Where a 4.5 mm round cable leaves a stepper motor's aluminium rear cap, this piece closes the opening and protects the jacket from its edge. The cap's wall lies 27.6 to 29.8 mm from the shaft's axis and has a U-shaped notch, 7.5 mm wide, flared 2.5° and open toward the stator stack, whose face lies 10.5 mm from the cable's axis and shuts the notch; a steel stop crimped on the cable has a barrel 5 mm across and 4.5 mm long that points outward, and wings 10.5 mm across behind it. A pull of 30 N on the cable must end at the wall, the piece may reach at most 40 mm from the shaft's axis, the air is dry, and 30,000 a year are needed.

The opening has a flare, a flat lid and a round cable in it, so a soft piece that squeezes into all three seals best: NBR, pressed in a mould round a stepped pin.

The body copies the notch and stands 0.4 mm proud of the joint, so the stack presses it home when the motor is closed. Lips of 1.5 mm on both sides, 2.0 mm apart, grip the 2.15 mm wall. They are 11 mm wide against the notch's 7.5 mm. The stop's wings bear on the inner lip, and since they too are wider than the notch, a pull squeezes rubber against the wall and goes no further.

The bore is 3.7 mm, 0.8 mm under the cable, and widens to 4.8 mm for the stop's barrel. Outside, a sleeve 7 mm long tapers from 8 to 6.5 mm, so the cable bends gradually. It ends 38.3 mm from the shaft's axis.

CAD program (CadQuery, mm):

```python
"""Cable bush. In the rear cap's frame: the origin is on the shaft's axis at the stack's face, X points outward along the cable and Z into the stack. It is tight on the cable and the cord stop, its lips hold the wall, and the stack presses it into the notch."""

from math import radians, tan
import cadquery as cq

FRAME = 60
DRAFT_IN = 2.5
OUTLET_W, OUTLET_DEPTH = 7.5, 10.5  # the cable's axis lies this far behind the stack
BUSH_IN, BUSH_OUT, BUSH_LIP, BUSH_FLANGE_T, BUSH_SQUEEZE = 27.8, 29.8, 1.75, 1.5, 0.4
BUSH_LIP_L, BUSH_GRIP, SLEEVE_D, SLEEVE_TIP_D, SLEEVE_L = 6.4, 0.8, 8, 6.5, 7
STOP_BORE = 4
STOP_T = 0.5
STOP_L = 4.5
STOP_GRIP = 0.2
STOP_D, STOP_AT = STOP_BORE + 2 * STOP_T, BUSH_IN - BUSH_FLANGE_T
CABLE_D = 4.5


def outlet_notch(plane, top):
    """The U in the rear cap's wall that takes the cable bush, as seen along the cable."""
    flare = (OUTLET_DEPTH + top) * tan(radians(DRAFT_IN))
    return (
        plane.moveTo(-OUTLET_W / 2, -OUTLET_DEPTH)
        .lineTo(-OUTLET_W / 2 - flare, top)
        .lineTo(OUTLET_W / 2 + flare, top)
        .lineTo(OUTLET_W / 2, -OUTLET_DEPTH)
        .tangentArcPoint((-OUTLET_W / 2, -OUTLET_DEPTH), relative=False)
        .close()
    )


STOP = cq.Workplane("YZ", origin=(STOP_AT, 0, -OUTLET_DEPTH))  # the bush's inner face, in the rear cap's frame

neck = outlet_notch(cq.Workplane("YZ", origin=(BUSH_IN, 0, 0)), BUSH_SQUEEZE).extrude(BUSH_OUT - BUSH_IN)

flange_h = OUTLET_DEPTH + OUTLET_W / 2 + BUSH_LIP
flange = (
    cq.Workplane("YZ", origin=(BUSH_OUT, 0, -flange_h / 2))
    .rect(OUTLET_W + 2 * BUSH_LIP, flange_h)
    .extrude(BUSH_FLANGE_T)
    .edges("|X")
    .fillet(BUSH_LIP)
)

lip = (
    STOP.rect(OUTLET_W + 2 * BUSH_LIP, BUSH_LIP_L)
    .extrude(BUSH_FLANGE_T)
    .edges("|X")
    .fillet(BUSH_LIP)
)

sleeve = (
    cq.Workplane("XZ", origin=(BUSH_OUT + BUSH_FLANGE_T, 0, -OUTLET_DEPTH))
    .polyline([(0, 0), (0, SLEEVE_D / 2), (SLEEVE_L, SLEEVE_TIP_D / 2), (SLEEVE_L, 0)])
    .close()
    .revolve(360, (0, 0), (1, 0))
)

bush = (
    neck.union(flange)
    .union(lip)
    .union(sleeve)
    .cut(STOP.circle((CABLE_D - BUSH_GRIP) / 2).extrude(FRAME))
    .cut(STOP.circle((STOP_D - STOP_GRIP) / 2).extrude(STOP_L))
)

result = bush
```
